A benchtop instrument stands on a 914 mm long, 3 mm aluminium deck that would sag on its own. Design the rib that stiffens it from below; 450 a year, all alike, though none uses every hole.

Measure x from the deck's left edge, on the rib's centreline. M3 countersunk screws come down through the deck at x = 307, 427, 547, 667 and 787. Two columns stand on the deck with M5 threads in their feet, at x = 143 and 871; their screws must pass through rib and deck from below. Rubber feet with M5 screws sit under the rib at x = 60 and 835.

Take 200 N spread along the rib. There is room from x = 7 to 907, 42 mm wide (21 mm each side of the centreline) between nuts and screw heads under the deck, and 27 mm down behind the deck's rim. The place is dry and indoors.

The feet stand 775 mm apart, so bending between them sets the section. I use 40 x 25 mm aluminium box tube with 5 mm walls, sawn to 894 mm. Its second moment is (40 × 25³ − 30 × 15³) / 12 = 43,600 mm⁴, and 200 N spread over the span bends it 0.4 mm.

The 5 mm wall also takes the threads directly: M3 in the top for the deck, M5 in the bottom for the feet. No nuts have to be held inside a long tube.

At the columns the top wall has 5.5 mm holes and the bottom wall 12 mm holes in line with them. An M5 head passes through the bottom and bears on the top wall, so tightening doesn't squeeze the tube. Drilling and tapping in one jig keeps all the holes in line with the deck. The dry place needs no coating.

The part in build123d (millimetres):

```python
"""Base rib."""

from build123d import *

UP = (0, 0, 1)
DOWN = (0, 0, -1)
RIGHT = (1, 0, 0)
BACK = (0, 1, 0)
CUT = Mode.SUBTRACT
PORT, PORT_WELL = 6.35, 4.5  # 1/4-28 flat-bottom liquid port, and its plain end
PITCH = {3: 0.5, 4: 0.7, 5: 0.8, 6: 1, PORT: 0.907, 12: 1.5}
CORE = {3: 2.5, 4: 3.3, 5: 4.2, 6: 5, PORT: 5.5, 12: 10.5}
CLEAR = {3: 3.4, 4: 4.5, 5: 5.5, 6: 6.6}
HEAD_ROOM = {3: 6, 4: 7.5, 5: 9.5, 6: 11}
SINK = {3: 6.8, 4: 9, 5: 11.2}  # ISO 10642


def grid(us, vs):
    return [(u, v) for u in us for v in vs]


def row(middle, pitch, count):
    return [middle + pitch * (k - (count - 1) / 2) for k in range(count)]


def on_z(z, points):
    return [(x, y, z) for x, y in points]


RIB_W = 40
RIB_H = 25
RIB_T = 5
RIB_X = (10, 904)
FOOT_X = (60, 835)
RACK_X = row(547, 120, 5)
WALL_X = (138, 148)
POST_X = (855, 887)


def aim(at, way, x_dir=None):
    """The place at a point whose z axis runs along way."""
    return Location(Plane(origin=at, x_dir=x_dir, z_dir=way))


def outline(corners):
    """A face from corners (u, v) or (u, v, radius)."""
    with BuildSketch() as sketch:
        Polygon(*[c[:2] for c in corners], align=None)
        for radius in sorted({c[2] for c in corners if len(c) > 2}):
            wanted = [Vector(c[:2]) for c in corners if c[2:] == (radius,)]
            fillet([v for v in sketch.vertices() if any((Vector(v) - w).length < 1e-4 for w in wanted)], radius)
    return sketch.sketch


def frame(us, vs, radius=0):
    return outline([(u, v, radius) if radius else (u, v) for u, v in ((us[0], vs[0]), (us[1], vs[0]), (us[1], vs[1]), (us[0], vs[1]))])


def prism(section, axis, span, mode=Mode.ADD):
    """Extrudes a section drawn in (y, z), (x, z) or (x, y) along "x", "y" or "z" over a span."""
    plane, way = {"x": (Plane.YZ, RIGHT), "y": (Plane.XZ, BACK), "z": (Plane.XY, UP)}[axis]
    extrude(Pos(Vector(way) * span[0]) * (plane * section), amount=span[1] - span[0], dir=way, mode=mode)


def spun(profile):
    """A solid of revolution about z from corners (r, z)."""
    with BuildPart() as solid:
        revolve(Plane.XZ * outline(profile), Axis.Z)
    return solid.part


def hole(points, way, d, depth, kind="drill", through=True, cbore=None, csk=None):
    """Holes from points along way. kind: drill, ream, tap, port, flat (flat-bottomed) or seat (bored for a bearing); a blind one ends in its drill's point."""
    steps = [(0, 0), (d / 2, 0)]
    if cbore:
        steps = [(0, 0), (cbore[0] / 2, 0), (cbore[0] / 2, cbore[1]), (d / 2, cbore[1])]
    if csk:
        steps = [(0, 0), (csk / 2, 0), (d / 2, (csk - d) / 2)]
    steps.append((d / 2, depth))
    if not through and kind in ("tap", "port", "ream"):
        d, depth = drilled(kind, d, depth)
        steps += [(d / 2, steps[-1][1]), (d / 2, depth)]
    steps.append((0, depth if through or kind in ("flat", "port", "seat") else depth + 0.3 * d))
    tool = spun(steps)
    with Locations(*[aim(p, way) for p in points]):
        add(tool, mode=CUT)


def drilled(kind, d, depth):
    """Size and depth of the drill that goes before a tap or reamer in a blind hole."""
    if kind == "ream":
        return round(d - 0.2, 1), depth + 0.8
    return CORE[d], depth + (PORT_WELL if kind == "port" else 2 * PITCH[d])


def tap(points, way, m, depth, through=False):
    hole(points, way, m, depth, "tap", through)


def clearance(points, way, m, depth, sunk=0, csk=False):
    hole(points, way, CLEAR[m], depth, cbore=(HEAD_ROOM[m], sunk) if sunk else None, csk=SINK[m] if csk else None)


columns = grid((sum(WALL_X) / 2, sum(POST_X) / 2), (0,))
with BuildPart() as part:
    prism(frame((-RIB_W / 2, RIB_W / 2), (-RIB_H, 0)), "x", RIB_X)
    prism(frame((RIB_T - RIB_W / 2, RIB_W / 2 - RIB_T), (RIB_T - RIB_H, -RIB_T)), "x", RIB_X, CUT)
    tap([(x, 0, 0) for x in RACK_X], DOWN, 3, RIB_T, True)
    clearance(on_z(0, columns), DOWN, 5, RIB_T)
    hole(on_z(-RIB_H, columns), UP, 12, RIB_T)
    tap([(x, 0, -RIB_H) for x in FOOT_X], UP, 5, RIB_T, True)

result = part.part
```
